One shaft carries both wheels of a stair climber and is also the pivot on which its track unit swings. All distances are from the truck's middle, the same on both sides.

- Frame supports: 20 mm bores from 174 to 192.
- Track unit: plain bushes of 20 mm bore between the supports, swinging 10 degrees at each stair.
- Wheels: centred at 246, on ball bearings of 20 mm bore. The outermost ring on the shaft ends at 273. Each wheel must be held on, but its bearings must not be squeezed.
- An M6 screw from behind, at 186, has to stop the shaft from turning and sliding.
- Worst load: 1.85 kN on one wheel, when it takes the whole truck.
- Rain and road salt; no regreasing. Yearly need: 300.

Bores and bearings fix the diameter at 20 mm. The bushes run dry on the surface and rain reaches it, so I take hardened, ground and chromed shafting and leave its surface alone apart from the flats.

The wheel overhangs its support by 246 - 192 = 54 mm: 1.85 kN x 54 mm = 100 N m, or 127 MPa on 785 mm³.

The length is 547 mm, so each end stands 0.5 mm beyond the last ring. A washer bolted to the end then seats on the shaft and leaves the bearings free. The ends have M10 threads 22 mm deep, tapped on the lathe.

Two flats, 1 mm deep and 10 mm long, are milled at 186 mm. The locking screws press there, so any burr stays below the surface and the axle can be drawn out again.

The part in build123d (millimetres):

```python
"""Axle. Chromed shafting, f7."""

from build123d import *

SIDES = (1, -1)
PITCH = {2.5: 0.45, 3: 0.5, 4: 0.7, 5: 0.8, 6: 1, 8: 1.25, 10: 1.5, 12: 1.75}  # ISO 261 coarse
CORE = {2.5: 2.05, 3: 2.5, 4: 3.3, 5: 4.2, 6: 5, 8: 6.8, 10: 8.5, 12: 10.2}  # tap drills
EDGE = 0.5  # lead-in on turned ends and bores
FRAME_X = 200  # outer faces of the uprights
TUBE_W = 20
INNER_X = FRAME_X - TUBE_W
AXLE_D = 20
AXLE_THREAD = 22
WHEEL_X = 246
B6004 = (20, 42, 12, 27)
RING_L = 10
HUB_HALF = RING_L / 2 + B6004[2]
AXLE_END = WHEEL_X + HUB_HALF + RING_L + 0.5
AXLE_BOSS_L = 12
AXLE_FLAT = 9
SET_SCREW_X = INNER_X + AXLE_BOSS_L / 2


def along(at, z, x=None):
    """The place at a point whose Z axis points along z."""
    return Plane(origin=at, x_dir=x, z_dir=z).location


def revolved(*profile):
    """A round body from its half section, as (radius, z)."""
    with BuildPart() as body:
        with BuildSketch(Plane.XZ):
            Polygon(*profile, align=None)
        revolve(axis=Axis.Z)
    return body.part


def tapped(d, depth):
    """The room of a blind tapped hole that goes down from z = 0: thread, three pitches of core and the drill's point."""
    floor = depth + 3 * PITCH[d]
    return revolved((0, 0), (d / 2, 0), (d / 2, -depth), (CORE[d] / 2, -depth), (CORE[d] / 2, -floor), (0, -floor - 0.18 * CORE[d]))


with BuildPart() as axle:
    Cylinder(AXLE_D / 2, 2 * AXLE_END)
    chamfer(axle.edges().filter_by(GeomType.CIRCLE), 2 * EDGE)
    with Locations(*[(-AXLE_FLAT, 0, s * SET_SCREW_X) for s in SIDES]):
        Box(AXLE_D, AXLE_D, AXLE_BOSS_L - 2, align=(Align.MAX, Align.CENTER, Align.CENTER), mode=Mode.SUBTRACT)
    with Locations(*[along((0, 0, s * AXLE_END), (0, 0, s)) for s in SIDES]):
        add(tapped(10, AXLE_THREAD), mode=Mode.SUBTRACT)

result = axle.part
```
